The shaft of a 3,000 rpm servo motor delivers up to 36 N m through a plain end of 24 k6 × 50 mm with an M8 end thread, while 650 N presses sideways on the middle of that end. Measured back from the mounting face, where that end stops, it runs in a seal from 2.3 to 9.3 mm, a 30 × 13 mm bearing from 12 mm and a 20 × 12 mm bearing from 264 mm, and carries a laminated core of 34 mm bore from 60 to 180 mm with a 5 mm balancing plate at each end, a brake hub of 25 mm bore, 24 mm long, from 219 mm (14 N m), and an encoder with a blind 12 mm bore seated at 296 mm and held by an M5 screw. Everything behind the front bearing goes on from the rear; 3,000 shafts are needed a year.

Everything behind the front bearing goes on from the rear, so the diameters step down that way from a 37 mm collar: 34, 30, 25, 20 and 12 mm. The shaft is turned from C45, and all fits are ground.

- **Weakest loaded section:** the 23.4 mm grinding relief at the end's shoulder. 650 N × 25 mm gives 13 MPa and 36 N m gives 14 MPa in shear, 28 MPa combined.
- **Seal track:** hardened, and 29.97 mm across, so the bearing passes without scoring it on the way to its 30.01 mm seat.
- **Core seat:** 34.04 mm, with two keyways in line for 5 × 5 × 56 keys. The press fit alone holds far more than 36 N m; the keys line the sheets up and back it up.
- **Brake hub:** a keyway for an 8 × 7 × 20 key, and a circlip groove behind the hub.
- **Front bearing:** sits between the collar and a circlip, so it takes thrust both ways.

The part in build123d (millimetres):

```python
"""Shaft."""

import math
from build123d import *

LEAD = 0.5  # lead-in chamfers
BEARING_GRIP = 0.01
HUB_GRIP = 0.04
KEY_GRIP = 0.03
PITCH = {3: 0.5, 4: 0.7, 5: 0.8, 8: 1.25, 16: 1.5}
FRONT_BEARING, FRONT_BEARING_Z = (30, 55, 13), 12  # 6006: bore, outside, width
FRONT_BEARING_END = FRONT_BEARING_Z + FRONT_BEARING[2]
SHIELD_Z = 270
REAR_SPIGOT_L = 12
SHEET, SHEETS, STACK_Z = 0.5, 240, 60
STACK = SHEET * SHEETS
STACK_END = STACK_Z + STACK
END_D, END_L, END_CHAMFER = 24, 50, 0.8
END_THREAD, END_TAP, END_DRILL, END_SINK = 8, 19, 25, 12
SHAFT_CLIP = dict(groove=28.6, slot=1.6, t=1.5, lug=5, b=3.5, wide=4, gap=4.2)  # DIN 471 30 x 1.5
HUB_CLIP = dict(groove=23.9, slot=1.3, t=1.2, lug=4.4, b=3, wide=4, gap=3.6)  # DIN 471 25 x 1.2
COLLAR_D, CORE_BORE, WAIST_D, HUB_BORE, STUB_D = 37, 34, 30, 25, 12
TRACK_D = 29.97  # h11 under the seal, so that the front bearing passes without scoring it
SHAFT_END = 296
RELIEF_W, RELIEF_DEEP = 2, 0.3
STUB_THREAD, STUB_TAP, STUB_DRILL, STUB_SINK = 5, 14, 17, 7
CORE_KEY_W = 5
CORE_KEY_L = 56
CORE_KEY_IN = 3
CORE_KEYS = [STACK_Z + STACK / 4, STACK_END - STACK / 4]
KEY_W = 8
KEY_H = 7
KEY_L = 20
KEY_IN = 4
PLATE_T = 5
BRAKE_L = 40
BRAKE_BACK = SHIELD_Z - REAR_SPIGOT_L
BRAKE_Z = BRAKE_BACK - BRAKE_L
HUB_L = 24
HUB_Z = BRAKE_Z + 1
KEY_Z = HUB_Z + HUB_L / 2
REAR_BEARING, REAR_BEARING_Z = (20, 42, 12), 264  # 6004
REAR_BEARING_END = REAR_BEARING_Z + REAR_BEARING[2]
DOWN = (Align.CENTER, Align.CENTER, Align.MAX)


def slope(angle):
    return math.tan(math.radians(angle))


def section(*points):
    """Half section about z through (radius, z) points; a third number rounds that corner."""
    with BuildSketch() as half:
        with BuildLine():
            Polyline(*[p[:2] for p in points], close=True)
        make_face()
        for p in points:
            if len(p) > 2:
                fillet(half.vertices().sort_by_distance(p[:2])[0], p[2])
    return Plane.XZ * half.sketch


def tapped_hole(d, tap, drill, point=20):
    """A blind tapped hole from z = 0 down, with its drill's point."""
    core = (d - PITCH[d]) / 2
    with BuildPart() as hole:
        revolve(section((0, 0), (d / 2, 0), (d / 2, -tap), (core, -tap), (core, -drill), (0, -drill - core * slope(point))), Axis.Z)
    return hole.part


CORE_SEAT_Z, CORE_SEAT_END = STACK_Z - PLATE_T, STACK_END + PLATE_T + 1
JOURNALS = [(END_D + BEARING_GRIP, -END_L, 0), (FRONT_BEARING[0] + BEARING_GRIP, 0, FRONT_BEARING_END), (COLLAR_D, FRONT_BEARING_END, CORE_SEAT_Z),
            (CORE_BORE + HUB_GRIP, CORE_SEAT_Z, CORE_SEAT_END), (WAIST_D, CORE_SEAT_END, HUB_Z), (HUB_BORE - 0.02, HUB_Z, REAR_BEARING_Z),
            (REAR_BEARING[0] + BEARING_GRIP, REAR_BEARING_Z, REAR_BEARING_END + 1), (STUB_D - 0.02, REAR_BEARING_END + 1, SHAFT_END)]
FRONT_GROOVES = [(END_D - 2 * RELIEF_DEEP, -RELIEF_W, RELIEF_W), (SHAFT_CLIP["groove"], FRONT_BEARING_Z - SHAFT_CLIP["slot"], SHAFT_CLIP["slot"]),
                 (FRONT_BEARING[0] - 2 * RELIEF_DEEP, FRONT_BEARING_END - RELIEF_W, RELIEF_W)]
REAR_GROOVES = [(CORE_BORE - 2 * RELIEF_DEEP, CORE_SEAT_Z, RELIEF_W), (HUB_CLIP["groove"], HUB_Z + HUB_L, HUB_CLIP["slot"]), (REAR_BEARING[0] - 2 * RELIEF_DEEP, REAR_BEARING_Z, RELIEF_W)]
SEAL_TRACK = (TRACK_D, 0, FRONT_GROOVES[1][1])


def shaft_outline():
    """The corners of the turned shaft from front to back, every free edge chamfered."""
    points = []
    for k, (d, start, end) in enumerate(JOURNALS):
        r, edge = d / 2, END_CHAMFER if k == 0 else LEAD
        points += [(r - edge, start), (r, start + edge)] if k <= 2 else [(r, start)]
        points += [(r, end - edge), (r - edge, end)] if k >= 2 else [(r, end)]
    return points


with BuildPart() as shaft:
    revolve(section((0, -END_L), *shaft_outline(), (0, SHAFT_END)), Axis.Z)
    for d, z, width in (SEAL_TRACK, *FRONT_GROOVES, *REAR_GROOVES):
        revolve(section((d / 2, z), (COLLAR_D, z), (COLLAR_D, z + width), (d / 2, z + width)), Axis.Z, mode=Mode.SUBTRACT)
    for face, thread, tap, drill, sink in ((Pos(0, 0, -END_L) * Rot(180, 0, 0), END_THREAD, END_TAP, END_DRILL, END_SINK), (Pos(0, 0, SHAFT_END), STUB_THREAD, STUB_TAP, STUB_DRILL, STUB_SINK)):
        with Locations(face):
            add(tapped_hole(thread, tap, drill), mode=Mode.SUBTRACT)
            Cone(0, sink / 2, sink / 2 / slope(30), align=DOWN, mode=Mode.SUBTRACT)
    with BuildSketch(Plane.XZ.offset(KEY_IN - HUB_BORE / 2)):
        with Locations((0, KEY_Z)):
            SlotOverall(KEY_L, KEY_W - KEY_GRIP, rotation=90)
    extrude(amount=-KEY_H, mode=Mode.SUBTRACT)
    with BuildSketch(Plane.XZ.offset(CORE_KEY_IN - CORE_BORE / 2)):
        with Locations(*[(0, z) for z in CORE_KEYS]):
            SlotOverall(CORE_KEY_L, CORE_KEY_W - KEY_GRIP, rotation=90)
    extrude(amount=-CORE_KEY_W, mode=Mode.SUBTRACT)

result = shaft.part
```
